The moving part of a three-position toy switch: 20,000 a year, pushed by a child's finger, with a click worth about 3.5 N.

Positions are from the middle of the case's underside. It slides 7 mm each way along x, on rails whose tops are at z = 5.2, at y = 2.4, -2.4 and -15.9. Posts in the front corners, at x = ±16.4, end the travel. Between y = -15.3 and -13.1 is a guide groove. Its rear wall, 2 mm thick and 7.0 high, has V notches in its back face (y = -11.1) at x = -2.4, 4.6 and 11.6, each 0.75 deep with 40 degree flanks, and open from z = 3.6 up.

A circuit board lies above, at 9.4. Two contact springs, 2.6 wide with a 1.5 mm centre hole, ride along y = ±2.4 and need 2.2 mm under the board.

The case's inner walls are at ±21.5. Its front slot is open from z = 6.8 to 9.4 and from x = -16 to 16. Outside, a knob with a 7.92 x 2.12 slot, 9.6 deep, starts at y = -23.6.

Sliding and springing in one piece point to acetal. It is injection moulded and parted at its top face.

The finger pushes up to 21 mm in front of the guide groove, so the part tends to cock. I make the keel 28.2 mm long, which leaves 0.4 mm to the walls at full travel. It would jam only at a friction of 28.2 / (2 x 20.9) = 0.67, far above acetal on plastic.

The body is 18.8 long, so it meets the posts after 7 mm. Struts bridge the notched wall.

The click comes from a leaf 12 long and 1.2 thick, with a pointed nose. Lifted 0.85 mm, it strains 1.5 x 1.2 x 0.85 / 144 = 1.1 %, which acetal stands repeatedly.

Two channels 3 mm wide, with floors at 7.2 and 1.3 mm pegs, hold the contact springs. The tongue for the knob is 8 x 2.2 and 0.08 tight.

CAD program (build123d, mm):

```python
"""Slider."""

from math import radians, tan
from build123d import *

WALL, DRAFT, RIB_DRAFT, LEAD = 1.5, 1, 0.6, 0.4
PLAY = 0.2  # running clearance and end play
JACK_L = 6.5
BOX_W = 46
BOX_H = 17.5
BOX_IN = BOX_W / 2 - WALL
SCREW_AT = 18.7
SCREW_BOSS = 4.6
BOARD_T = 1.6
BOARD_TOP = BOX_H - JACK_L
BOARD_Z = BOARD_TOP - BOARD_T
THROW = 7
NECK_W = 12
TONGUE_W = 8
TONGUE_T = 2.2
TONGUE_END = 33
SLIDER_W, SLIDER_LOW, SLIDER_FLOOR = 10.4, 5.2, 7.2
SLIDER_L = 2 * (SCREW_AT - SCREW_BOSS / 2 - THROW)  # it stops against the front corner posts
KEEL_Y, KEEL_T, KEEL_LOW = -14.2, 2, 3.8
KEEL_L = 2 * (BOX_IN - THROW - LEAD)  # as long as the box allows: pushed at the knob's end, it would need a friction of 0.67 to jam
SLIDER_TOP = BOARD_Z - PLAY
KNOB_Z = SLIDER_TOP - TONGUE_T / 2
KNOB_AT = BOX_W / 2 + 0.6
TRACK_Y = 2.4
RACK_T = 2
RACK_NOTCH = 0.75
RACK_FLANK = 40
RACK_FACE = KEEL_Y + (KEEL_T + PLAY) / 2 + RACK_T
LEAF_T, LEAF_L, LEAF_PRELOAD, STRUT_W = 1.2, 12, 0.1, 2  # the detent's leaf, drawn free: about 3.5 N at the knob and 1 % strain
LEAF_ROOT, LEAF_Y = STRUT_W - SLIDER_L / 2, RACK_FACE + PLAY + LEAF_T / 2
NUB_X = LEAF_ROOT + LEAF_L
WIPER_W = 2.6
WIPER_HOLE = 1.5


def level(z):
    return Plane.XY.offset(z)


def slab(length, width, z0, z1, x=0, y=0, radius=0, draft=DRAFT):
    """A rib, pad or pocket along z, full size at z0 and smaller toward z1."""
    with BuildPart() as pad:
        with BuildSketch(level(z0)):
            with Locations((x, y)):
                RectangleRounded(length, width, radius) if radius else Rectangle(length, width)
        extrude(amount=z1 - z0, taper=draft)
    return pad.part


def spigot(d, root, tip, lead=LEAD, taper=0):
    """A round seat's mate along z, d across at its root, with a lead-in."""
    way, end = 1 if tip > root else -1, (d - taper * (abs(tip - root) - lead)) / 2
    with BuildPart() as peg:
        with BuildSketch(Plane.XZ):
            Polygon((0, root), (d / 2, root), (end, tip - way * lead), (end - lead, tip), (0, tip), align=None)
        revolve(axis=Axis.Z)
    return peg.part


def vee(half_width, height):
    """A notch or point along z, with its tip at the origin and its sides rising toward +y."""
    with BuildSketch() as notch:
        Polygon((0, 0), (half_width, height), (-half_width, height), align=None)
    return notch.sketch


front = 3 * PLAY - BOX_IN
nub_h = LEAF_PRELOAD + RACK_NOTCH + PLAY + LEAF_T / 2
nub_w = nub_h / tan(radians(RACK_FLANK))
with BuildPart() as slider:
    add(slab(SLIDER_L, SLIDER_W, SLIDER_TOP, SLIDER_LOW, radius=0.8))
    with GridLocations(SLIDER_L - STRUT_W - PLAY, 0, 2, 1):  # struts that bridge the notched rail
        add(slab(STRUT_W, -SLIDER_W / 2 - KEEL_Y + 1, SLIDER_TOP, SLIDER_FLOOR, y=(KEEL_Y - SLIDER_W / 2 + 1) / 2))
    add(slab(SLIDER_L, KEEL_Y - front, SLIDER_TOP, SLIDER_LOW, y=(KEEL_Y + front) / 2, draft=RIB_DRAFT))
    add(slab(KEEL_L, KEEL_T, SLIDER_TOP, KEEL_LOW, y=KEEL_Y, draft=RIB_DRAFT))
    add(slab(STRUT_W, 3 * LEAF_T, SLIDER_TOP, KEEL_LOW, LEAF_ROOT - (STRUT_W - PLAY) / 2, LEAF_Y + LEAF_T, draft=RIB_DRAFT))
    add(slab(LEAF_L + nub_w + 2 * LEAD, LEAF_T, SLIDER_TOP, KEEL_LOW, LEAF_ROOT + (LEAF_L + nub_w) / 2 - LEAD, LEAF_Y, draft=RIB_DRAFT))
    with BuildSketch(level(SLIDER_TOP)), Locations((NUB_X, LEAF_Y - nub_h)):
        add(vee(nub_w, nub_h))
    extrude(amount=KEEL_LOW - SLIDER_TOP, taper=RIB_DRAFT)
    with Locations(Location((0, 0, KNOB_Z), (90, 0, 0))):
        add(slab(NECK_W, TONGUE_T, -front - PLAY, KNOB_AT, draft=0))
        add(slab(TONGUE_W, TONGUE_T, KNOB_AT, TONGUE_END, draft=RIB_DRAFT))
    chamfer(slider.edges().group_by(Axis.Y)[0].filter_by(Axis.Z), LEAD)
    near, far = front + WALL, KEEL_Y - KEEL_T / 2
    add(slab(SLIDER_L - 2 * WALL, far - near, SLIDER_TOP, SLIDER_FLOOR, y=(near + far) / 2), mode=Mode.SUBTRACT)
    for y in (TRACK_Y, -TRACK_Y):
        add(slab(2 * SLIDER_L, WIPER_W + 2 * PLAY, SLIDER_TOP, SLIDER_FLOOR, y=y), mode=Mode.SUBTRACT)
        add(Pos(0, y) * spigot(WIPER_HOLE - PLAY, SLIDER_FLOOR, SLIDER_TOP - LEAD, PLAY))

result = slider.part
```
